- Holds a sliding guide ring that leads a robot's tool hose straight into the hollow forearm axis from behind.
- Datum: elbow axis; x forward, y to the left, z up.
- Fixed to the elbow's cheek: flat face at y = -62, M5 taps at x = 14 and 34, z = 100. The cheek ends about 15 mm above them.
- Guide ring: 40 mm bore, centre wanted at y = -7, z = 252. Its foot has an M6 insert at x = 35, z = 212 and bears at y = -19.
- A motor fills the space beyond y = 17, from z = 143 to 229.
- Load: a hand pulling on the ring, 100 N in any direction.
- The hose slides and twists in the ring all day.
- 1,500 a year.

The ring's foot lies 43 mm inward of the cheek's face and 112 mm above the screws. A strip with two bends joins them: up the cheek, across at a slope, then up again behind the ring. It is S235, laser-cut, bent and zinc plated.

The pull sets the thickness. The ring's centre lies about 148 mm above the upper edge of the screw heads and 53 mm inward of the strip's middle, which is 157 mm in a straight line, so 100 N square to that line gives 15.7 N m. A strip 40 mm wide and 4 mm thick has a section modulus of 107 mm³, which makes 147 MPa against a yield of 235. At 3 mm it would be 262 MPa and bend for good.

The upper leg ends at y = -19, so it stays 36 mm from the motor. Two 5.5 mm holes and one 6.6 mm hole complete it.

CAD program (FreeCAD, mm):

```python
"""Hose bracket."""

import math

import FreeCAD as App
import Part
from FreeCAD import Vector

CLEAR = {3: 3.4, 4: 4.5, 5: 5.5, 6: 6.6, 8: 9, 10: 11, 12: 13.5, 16: 18, 20: 22}
BAND_SCREWS = [(14, 100), (34, 100)]
BAND_T = 4
BAND, BAND_X, HOLDER_AT = [(-60, 91), (-60, 132), (-21, 160), (-21, 224)], (6, 46), (35, 212)


def outline(corners):
    """A closed face through (point, radius) corners; a radius above 0 rounds that corner."""
    points = [p for p, radius in corners]
    bends = []
    for (p, radius), before, after in zip(corners, points[-1:] + points[:-1], points[1:] + points[:1]):
        if not radius:
            bends.append((p, p, p))
            continue
        a, b = (before - p).normalize(), (after - p).normalize()
        half = a.getAngle(b) / 2
        inward = (a + b).normalize()
        start = p + a * (radius / math.tan(half))
        middle = p + inward * (radius / math.sin(half) - radius)
        end = p + b * (radius / math.tan(half))
        bends.append((start, middle, end))
    edges = []
    for (p, radius), (start, middle, end), following in zip(corners, bends, bends[1:] + bends[:1]):
        if radius:
            edges.append(Part.Arc(start, middle, end).toShape())
        edges.append(Part.LineSegment(end, following[0]).toShape())
    return Part.Face(Part.Wire(edges))


def strip(points, thickness, radius, x):
    """The edge of a bent sheet, along its middle line; radius is that inside the bends."""
    line = [Vector(x, y, z) for y, z in points]
    ways = [(b - a).normalize() for a, b in zip(line, line[1:])]
    faces = {1: [], -1: []}
    for p, a, b in zip(line, ways[:1] + ways, ways + ways[-1:]):
        out = Vector(1, 0, 0).cross(a + b) * (thickness / 2 / (1 + a.dot(b)))
        turn = a.cross(b).x
        for hand, face in faces.items():
            bend = radius + thickness * (turn * hand < 0) if abs(turn) > 1e-6 else 0
            face.append((p + out * hand, bend))
    return outline(faces[1] + faces[-1][::-1])


def holes(points, diameter, y, depth):
    """Cylinders along y at (x, z) points, reaching depth to each side of y."""
    return [Part.makeCylinder(diameter / 2, 2 * depth, Vector(x, y - depth, z), Vector(0, 1, 0))
            for x, z in points]


bracket = strip(BAND, BAND_T, BAND_T, BAND_X[0]).extrude(Vector(BAND_X[1] - BAND_X[0], 0, 0))
bracket = bracket.cut(holes(BAND_SCREWS, CLEAR[5], BAND[0][0], BAND_T))
bracket = bracket.cut(holes([HOLDER_AT], CLEAR[6], BAND[-1][0], BAND_T))

result = bracket
Part.show(result)
```
